An axle beam under a heavy vehicle rocks by ±3° on a fixed, hard-chromed pin (60 mm nominal, made to 59.9), slowly and thousands of times a day, near a wet and gritty road. It needs a plain bearing at each end of the pin; this is that bearing.

Datum: the end face of the steel boss it sits in. The boss has a 70 mm bore, 72 mm deep, and is 96 mm outside. The hanger plate that holds the pin stands 3.6 mm in front of the face, and the beam may rub against it when the vehicle brakes. The load is 19 kN across the pin. Grease comes out of the pin 18 mm behind the face. Two to a vehicle, 40 a year.

Rocking by 3° never builds an oil film, so I want a metal that bears grit and poor lubrication: phosphor bronze on the chromed pin. A length of 48 mm gives 19,000 / (60 × 48) = 6.6 MPa, low enough for that duty. The grease arrives within that length, but rocking moves the bore only 60 × π × 6 / 360 = 3 mm past the outlet, so most of a plain bore's loaded face would run dry. I therefore cut a ring groove 6 mm wide and 1.5 mm deep, centred 18 mm behind the face, and seven lengthwise grooves through it, 2 mm wide and 1 mm deep, which stop 5 mm short of both ends. These lie side by side at the bottom of the bore, where the pin bears, with 3 mm of bronze between them, so that the rocking wipes grease right across it. The bush is pressed in with these grooves down. The ring groove leaves 42 mm of length and the others three fifths of the face, so the pressure is 19,000 / (60 × 42 × 3/5) = 12.6 MPa, still low enough.

A 3 mm flange, 88 mm across, takes the end thrust, so the steel boss never touches the hanger. It leaves 0.6 mm of play.

The wall is 5 mm. The outside is 0.09 mm larger than the boss's bore, for a press fit, with a slim lead-in to start it straight. Pressing squeezes the bore, so I turn that to 60.1 mm and it closes to its running fit, with no reaming afterwards. Continuously cast hollow bar saves boring out a solid one.

CAD program (build123d, mm):

```python
"""Pendulum bush. Pressed in up to its flange, which stands on z = 0, with -y down."""

from build123d import *

PIVOT_D = 60


def outline(*points, mode=Mode.ADD):
    """A polygon in the open sketch, whichever way round its points are listed."""
    area = sum(a[0] * b[1] - b[0] * a[1] for a, b in zip(points, points[1:] + points[:1]))
    Polygon(*(points if area > 0 else points[::-1]), align=None, mode=mode)


def turned(*profile):
    """A piece turned about z, from its (radius, z) profile."""
    with BuildPart() as part:
        with BuildSketch(Plane.XZ):
            outline(*profile)
        revolve(axis=Axis.Z)
    return part.part


BUSH_WALL = 5
BUSH_L = 48
BUSH_FLANGE = 3
BUSH_PRESS, BUSH_PLAY = 0.09, 0.1
GREASE_Z, RING_W, RING_DEPTH = -18, 6, 1.5  # ring groove at the pin's outlet; the lengthwise cuts run out into it
GROOVE_W, GROOVE_DEPTH, GROOVE_STOP = 2, 1, 5  # lengthwise grooves, and how far they stop short of both ends
GROOVE_PITCH = 9.5  # degrees; leaves 3 mm of bronze between two grooves
d = PIVOT_D

r, seat = (d + BUSH_PLAY) / 2, d / 2 + BUSH_WALL + BUSH_PRESS / 2

top, low = GREASE_Z + RING_W / 2, GREASE_Z - RING_W / 2
ring = [(r, top), (r + RING_DEPTH, top), (r + RING_DEPTH, low), (r, low)]

turning = turned((r + 0.5, -BUSH_L), (seat - 0.5, -BUSH_L), (seat, 1.5 - BUSH_L), (seat, 0), (d / 2 + 14, 0), (d / 2 + 14, BUSH_FLANGE),
              (r + 1, BUSH_FLANGE), (r, BUSH_FLANGE - 1), *ring, (r, 0.5 - BUSH_L))

with BuildPart() as bush:
    add(turning)
    # seven grooves at the bottom, where the pin bears
    with Locations(*[Rot(0, 0, k * GROOVE_PITCH) * Pos(0, -r, (BUSH_FLANGE - BUSH_L) / 2) for k in range(-3, 4)]):
        Box(GROOVE_W, 2 * GROOVE_DEPTH, BUSH_L + BUSH_FLANGE - 2 * GROOVE_STOP, mode=Mode.SUBTRACT)

result = bush.part
```
